- Fixes a bar for two receiver aerials across a quadcopter's tail, and shares its place with the video antenna's socket.
- Datum: centre line, tail edge and upper face of the deck, which is 44 mm wide there.
- Deck screws, M3 with 7 mm washers: 17 mm to each side, 7 mm forward.
- Antenna socket, 6.35 mm thread: on the centre line, 7 mm forward. Its 8 mm nut and 10 mm washer need room for a socket spanner 12 mm across. The antenna screws on from 10.5 mm up.
- Aerial bar: 116 long, 9 high, 1.5 thick, flat against the rear, centred 5.5 mm up. Its 2.2 x 6.5 tapping screws are 10.5 mm to each side.
- Battery leads' grommet, ahead of the bracket: its lip stands 1 mm over the deck and ends 11.8 mm forward of the tail edge.
- Must not screen radio; tumbles may catch the bar.
- 400 a year.

Plastic leaves the aerials clear, and printing suits the ribs without a mould. I use PETG, printed on the base. The base is 43 x 11.5 x 2.5 mm and is clamped by the deck screws. With the antenna's washer and nut it comes to 5 mm, so the socket's thread stays free for the antenna above.

A 2 mm wall, 12.3 mm high, backs the whole height of the bar. Printed layers part most easily where a wall meets its base, so a 1.3 mm web with sloping ends thickens the wall and two ribs brace it. The ribs stand behind the bar's screws and are 4.4 mm wide. They give material for 6 mm pilot holes, of which the screws use 5 mm.

A 12.4 mm round clearance gives the spanner 0.2 mm of play all round. At 12 mm it would be no wider than the spanner itself, and a slightly tight print would keep it off the nut. The clearance thins the wall to 0.8 mm behind the antenna, the weakest spot: two passes of a 0.4 mm nozzle, with the bar behind them.

The part in CadQuery (millimetres):

```python
"""Tail bracket.

y runs rearward from the craft's centre, and the deck's tail edge lies at TAIL_Y. z = 0 is the upper face of
the deck that carries the bracket; TOP_H and BAR_H count from the lower deck's upper face.
"""

import cadquery as cq

PLATE = 2.0
M3_CLEAR = 3.2
TAPPING_PILOT = 1.9
DECK_GAP = 34
TOP_H = DECK_GAP + PLATE
TAIL_Y = 90.5
POST_X = 17
TAIL_POST_Y = 83.5
BRACKET_W, BRACKET_FRONT, BRACKET_BASE, BRACKET_WALL, BRACKET_H = 43, 79, 2.5, 2, 12.3
RIB_X, RIB_T, RIB_H = 10.5, 4.4, 8.5
WEB_TOP, WEB_T = 23, 1.3
BAR_H = 41.5
SMA_HOLE = 6.5
SOCKET_ROOM = 12.4  # the spanner is 12 across

wall_y = TAIL_Y - BRACKET_WALL
bracket = (
    cq.Workplane("YZ")
    .polyline([(BRACKET_FRONT, 0), (TAIL_Y, 0), (TAIL_Y, BRACKET_H), (wall_y, BRACKET_H), (wall_y, BRACKET_BASE), (BRACKET_FRONT, BRACKET_BASE)])
    .close()
    .extrude(BRACKET_W / 2, both=True)
    .edges("|Z")
    .edges("<Y")
    .fillet(2)
)
rib = (
    cq.Workplane("YZ", origin=(RIB_X, 0, 0))
    .polyline([(BRACKET_FRONT, BRACKET_BASE), (wall_y, BRACKET_BASE), (wall_y, RIB_H), (wall_y - 4, RIB_H)])
    .close()
    .extrude(RIB_T / 2, both=True)
)
web = (  # the wall's sloping web
    cq.Workplane("XZ", origin=(0, wall_y, 0))
    .polyline([(-BRACKET_W / 2, BRACKET_BASE), (BRACKET_W / 2, BRACKET_BASE), (WEB_TOP / 2, BRACKET_H), (-WEB_TOP / 2, BRACKET_H)])
    .close()
    .extrude(WEB_T)
)
bracket = bracket.union(rib).union(rib.mirror("YZ")).union(web)

post_holes = (
    cq.Workplane("XY")
    .pushPoints([(-POST_X, TAIL_POST_Y), (POST_X, TAIL_POST_Y)])
    .circle(M3_CLEAR / 2 + 0.1)
    .extrude(BRACKET_H)
)
sma_hole = cq.Workplane("XY").center(0, TAIL_POST_Y).circle(SMA_HOLE / 2 + 0.1).extrude(BRACKET_H)
socket_room = (  # room for a socket spanner on the SMA nut
    cq.Workplane("XY", origin=(0, TAIL_POST_Y, BRACKET_BASE))
    .circle(SOCKET_ROOM / 2)
    .extrude(BRACKET_H)
)
pilots = (
    cq.Workplane("XZ", origin=(0, TAIL_Y, 0))
    .pushPoints([(-RIB_X, BAR_H - TOP_H), (RIB_X, BAR_H - TOP_H)])
    .circle(TAPPING_PILOT / 2)
    .extrude(6)
)

result = bracket.cut(post_holes).cut(sma_hole).cut(socket_room).cut(pilots)
```
